Children use this piece to join two parts of a construction toy so that one can turn on the other.
- The turning part is 10 mm thick, the other at least that. Both have the same through hole: 7.8 mm diameter on a land in the middle, 3.6 long in a 10 mm part and longer in a thicker one, widening by 0.08 to 0.09 toward a mouth 8.6 across and 0.8 deep at each face.
- The pin stays fixed in one part. The other turns freely on it, with up to 0.2 mm between the two parts.
- Nothing may stand out beyond the outer face of either part, since other parts pass there.
- Pushed in and pulled apart by a child's hands, many times, without tools.
- Side load up to 30 N at the middle of the turning part; slow motion, no grease.
- 180,000 a year.

Fixed at one end and free at the other means two different fits on one pin. The fixed plug is 7.7, under its hole, and grips on three low ribs that stand 0.08 over it. A full press fit over nearly 9 mm of length would be too hard for a child. The free end is a 7.6 journal. At 30 N on the hole's 3.6 mm land the pressure is only 1.1 MPa.

A collar of 8.45 lies in the mouths between the parts and stops the plug. At the far end two barbs, 8.35 across, snap out into the last mouth and end flush with the face or up to 0.2 under it. Ramps on both sides let them pull out again. A slit 9.4 long makes the fingers springy: each moves 0.275, about 1.5 x 0.275 x 3 / 9² = 1.5% strain, which acetal takes repeatedly.

The pin is hollow for an even wall. The mould splits along its axis, with the gate on a flat of the collar.

CAD program (build123d, mm):

```python
"""Joint pin."""

from functools import cache
from build123d import *

PITCH = 10
CUBE = 2 * PITCH
BORE = 7.8  # every socket and rod hole: 8 nominal, less for a wall that fills
MOUTH_DEPTH = 0.8
SLIP, RIB_GRIP, GRIP_RIB = 0.1, 0.08, 1.4  # a long plug is SLIP under its hole, and grips on three low ribs with about 30 N
PEG_BORE = 5
PLAY = 0.2  # round running pins, and between layers that move
JOURNAL = BORE - PLAY
LEAD_IN = 0.3
GATE_SUNK = 0.4  # on what runs, the gate lies in a pocket or on a flat, under the running face
ROD = 10
COLLAR, COLLAR_LENGTH = 8.45, 1.3
JOINT_PIN_SEAT = 9.6
SLIT, SLIT_DEPTH = 1.6, 9.4
BARB, BARB_WIDTH, BARB_LEAD, BARB_BACK = 8.35, 4, 0.35, 0.25  # ramps on both sides, as the kit comes apart again
PIN_FLAT = COLLAR / 2 - GATE_SUNK  # from the axis to the gate's flat on a head or collar


def turned(*points):
    """A solid of revolution about z through (diameter, z) points."""
    with BuildPart(mode=Mode.PRIVATE) as solid:
        with BuildSketch(Plane.XZ):
            Polygon(*[(d / 2, z) for d, z in points], align=None)
        revolve(axis=Axis.Z)
    return solid.part


def gate_flat(x, z0, z1):
    """A flat for the gate on the rim of a head or collar."""
    with Locations((x, 0, z0)):
        Box(ROD, ROD, z1 - z0, align=(Align.MIN, Align.CENTER, Align.MIN), mode=Mode.SUBTRACT)


def grip_ribs(hole, root, tip):
    """Three ribs along a plug for this hole, from z = root down; they fall away just before its tip."""
    crest = hole + RIB_GRIP
    with BuildPart(mode=Mode.PRIVATE) as ribs:
        add(turned((crest - 0.7, root), (crest, root), (crest, tip + 0.5), (crest - 0.7, tip + 0.2)))
        with BuildSketch(Plane.XY.offset(root)):
            with PolarLocations((hole - SLIP) / 2, 3, 60):
                RegularPolygon(GRIP_RIB / 2, 4)
        extrude(amount=tip - root, mode=Mode.INTERSECT)
    return ribs.part


@cache
def make_joint_pin():
    """Pressed into a hole under z = 0; above it a journal whose split end snaps behind a rod or gear, and stays within its mouth."""
    crest = ROD + PLAY - MOUTH_DEPTH + BARB_BACK
    tip, plug, collar = crest + BARB_LEAD, BORE - SLIP, COLLAR_LENGTH - MOUTH_DEPTH
    with BuildPart() as pin:
        add(turned((PEG_BORE, 0), (PEG_BORE + 0.3, -JOINT_PIN_SEAT), (plug - 2 * LEAD_IN, -JOINT_PIN_SEAT), (plug, LEAD_IN - JOINT_PIN_SEAT), (plug, -MOUTH_DEPTH),
                   (COLLAR, -MOUTH_DEPTH), (COLLAR, collar), (JOURNAL, collar), (JOURNAL, tip), (PEG_BORE + 0.3, tip)))
        gate_flat(PIN_FLAT + 0.05, -MOUTH_DEPTH, collar)
        add(grip_ribs(BORE, -MOUTH_DEPTH, -JOINT_PIN_SEAT))
        with BuildPart():
            add(turned((JOURNAL - 1, crest - BARB_BACK), (JOURNAL + 0.1, crest - BARB_BACK), (BARB, crest), (JOURNAL + 0.1, tip), (JOURNAL - 1, tip)))
            Box(CUBE, BARB_WIDTH, 2 * CUBE, mode=Mode.INTERSECT)
        with BuildSketch(Plane.XZ):
            with Locations((0, tip)):
                SlotOverall(2 * SLIT_DEPTH, SLIT, rotation=90)
        extrude(amount=ROD, both=True, mode=Mode.SUBTRACT)
    return pin.part


result = make_joint_pin()
```
